The rear hood of a wafer grinder is lifted off by its roof, which also covers the electrical cabinet. Measured from the machine's middle, front face and floor, the hood's 2 mm steel walls have inner faces at x ±548 and y 1478 mm and end at z 1955 mm, flush with the roof; toward the front there are only two lips, 25 mm wide, with inner faces at y 742.5 mm. All four inside corners have a 2 mm radius. Two bosses of 30 mm diameter with M10 threads are welded underneath at x ±490, y 1110 mm for eye bolts, and the hood is estimated at 80 kg. A partition below has four M4 nuts at x ±140 and ±420, y 1190 mm, in a flange whose top is at z 1953 mm. Make 40 a year, for indoor use.

Lifting is the roof's only real load: 80 kg on two eyes is 80 x 9.81 / 2 = 390 N each. That holds only if both are pulled straight up, so the hood must hang from a lifting beam with its hooks 980 mm apart. The legs of a sling at 45° would pull 390 / cos 45° = 550 N each, and lever the thin sheet sideways. The weight is an estimate, so the first hood has to be weighed and test-lifted. The eyes stand 58 mm from the side walls, so the pull crosses only a short width of sheet before the walls take it.

The brief's place for the eyes, y 1110 mm, is too far forward. It is the hood's mid-depth, but the back wall and doors weigh about 31 kg and stand 364 mm behind it, with no wall in front to match. That puts the hood's centre of gravity 31 x 364 / 80 = 141 mm behind mid-depth. As it is also about 550 mm below the eyes, a hood lifted at mid-depth would hang some 14° out of level and could strike what it is lifted over. So I put both holes 140 mm further back, at y 1250 mm, and ask the bosses' designer to move the bosses there too. The test lift must show that the hood hangs level. Both doors must be on and locked for every lift, also when the hood is first put on: without their 19 kg at the back, the hood would tip toward its open front. At y 1250 mm the threads open into the cabinet, so a screw plug must shut each one while the eye bolts are out.

I make the roof of 2 mm DC01, the same kind of sheet steel as the walls it is welded to, laser-cut and folded. It measures 1096 x 735.5 mm and fills the space between walls and lips.

All four edges are folded down 20 mm. At the walls this gives a face to weld against. Along the front, where the hood has no wall between its lips, the fold is all that keeps the edge straight.

The folds end 4 mm short of each corner. Closed corners would foul the hood's inside radius. This leaves a hole of about 4 x 4 mm in each corner of the roof, and the two at the back open into the electrical cabinet. So I have all four filled with weld and ground flush once the roof is in the hood, before the hood is painted.

Two 11 mm holes let the eye bolts through, and four 4.5 mm holes take the screws to the partition, whose flange lies directly under the sheet.

CAD program (build123d, mm):

```python
"""Rear roof. The origin is the middle of its top face, which lies at x 0, y 1110.25, z 1955 in the machine; the folds point down."""

from build123d import *

UP = (0, 0, 1)
DOWN = (0, 0, -1)
RIGHT = (1, 0, 0)
CUT = Mode.SUBTRACT


def pm(half, about=0):
    return about - half, about + half


def grid(xs, ys, zs):
    """Every point with one of these x, y and z; each is a number or several."""
    xs, ys, zs = (v if isinstance(v, (tuple, list)) else (v,) for v in (xs, ys, zs))
    return [(x, y, z) for x in xs for y in ys for z in zs]


def row(pitch, count, about=0):
    return [about + pitch * (k - (count - 1) / 2) for k in range(count)]


CLEAR = {3: 3.4, 4: 4.5, 5: 5.5, 6: 6.6, 8: 9, 10: 11, 12: 13.5, 16: 17.5}
WIDTH, DEPTH, HEIGHT = 1100, 1480, 1955
SIDE, SEAM, SEAM_GAP = WIDTH / 2, DEPTH / 2, 1
SHEET, BEND = 2, 2
INNER = SIDE - SHEET
CROSS_RAIL_Y = (32, 1190, DEPTH - 32)
ROOF_LIP = 20
ROOF_L = SEAM - SEAM_GAP / 2 - 2 * SHEET
ROOF_Y = (SHEET + ROOF_L / 2, DEPTH - SHEET - ROOF_L / 2)
LIFTING_POINTS = grid(pm(490), (270, 1250), HEIGHT)  # the rear two stand over the rear hood's centre of gravity
FLOOR_SCREW_X = row(280, 4)


def facing(point, way, x=None):
    """A place with its z along way; on an upright wall its y points up."""
    return Location(Plane(point, x_dir=x or (RIGHT if way[2] else Vector(UP).cross(Vector(way))), z_dir=way))


def block(xs, ys, zs, mode=Mode.ADD):
    with Locations(tuple(sum(v) / 2 for v in (xs, ys, zs))):
        Box(*(abs(v[1] - v[0]) for v in (xs, ys, zs)), mode=mode)


def rounds(points, way, d, length, mode=Mode.ADD):
    with Locations(*[facing(p, way) for p in points]):
        Cylinder(d / 2, length, align=(Align.CENTER, Align.CENTER, Align.MIN), mode=mode)


def folded(plane, corners, start, end, t=SHEET, r=BEND):
    """A strip bent along the corners of one of its faces; the metal lies to the left of that line."""
    face = [Vector(p) for p in corners]
    ways = [(b - a).normalized() for a, b in zip(face, face[1:])]
    lefts = [Vector(-w.Y, w.X) for w in ways]
    back = [p + (a + b) * (t / (1 + a.dot(b))) for p, a, b in zip(face, lefts[:1] + lefts, lefts + lefts[-1:])]
    with BuildPart() as strip:
        with BuildSketch(plane.offset(start)) as section:
            Polygon(*face, *back[::-1], align=None)
            for k in range(1, len(face) - 1):
                outer, inner = (face[k], back[k]) if ways[k - 1].cross(ways[k]).Z > 0 else (back[k], face[k])
                fillet(section.vertices().sort_by_distance(inner)[0], r)
                fillet(section.vertices().sort_by_distance(outer)[0], r + t)
        extrude(amount=end - start, dir=plane.z_dir)
    add(strip.part)


def tray(w, h, flanges, closed=True):
    """A sheet on z = 0 with its edges at +x, +y, -x, -y folded up so high; closed corners keep a gap of 0.5."""
    zone = SHEET + BEND
    inset = [zone if high else 0 for high in flanges]
    block((inset[2] - w / 2, w / 2 - inset[0]), (inset[3] - h / 2, h / 2 - inset[1]), (0, SHEET))
    for k, high in enumerate(flanges):
        if high:
            out, half = (h / 2, w / 2) if k % 2 else (w / 2, h / 2)
            before, after = inset[k - 1], inset[(k + 1) % 4]
            short = (SHEET + 0.5) * (k % 2) if closed else zone
            with Locations(Rot(0, 0, 90 * k)):
                folded(Plane.XZ, [(out - zone - 1, 0), (out, 0), (out, zone + 1)], after - half, half - before)
                block((out - SHEET, out), (min(short, before) - half, half - min(short, after)), (zone, high))


def drill(points, way, d, depth):
    rounds(points, way, d, depth, CUT)


def roof_tray(k):
    with Locations(Rot(180, 0, 0)):
        tray(2 * INNER, ROOF_L, [ROOF_LIP] * 4, closed=False)  # its open corners are filled with weld in the hood
    drill([(x, y - ROOF_Y[k], 0) for x, y, _ in LIFTING_POINTS[k::2]], DOWN, CLEAR[10], SHEET)


with BuildPart() as roof:
    roof_tray(1)
    drill(grid(FLOOR_SCREW_X, CROSS_RAIL_Y[1] - ROOF_Y[1], 0), DOWN, CLEAR[4], SHEET)  # to the bulkhead

result = roof.part
```
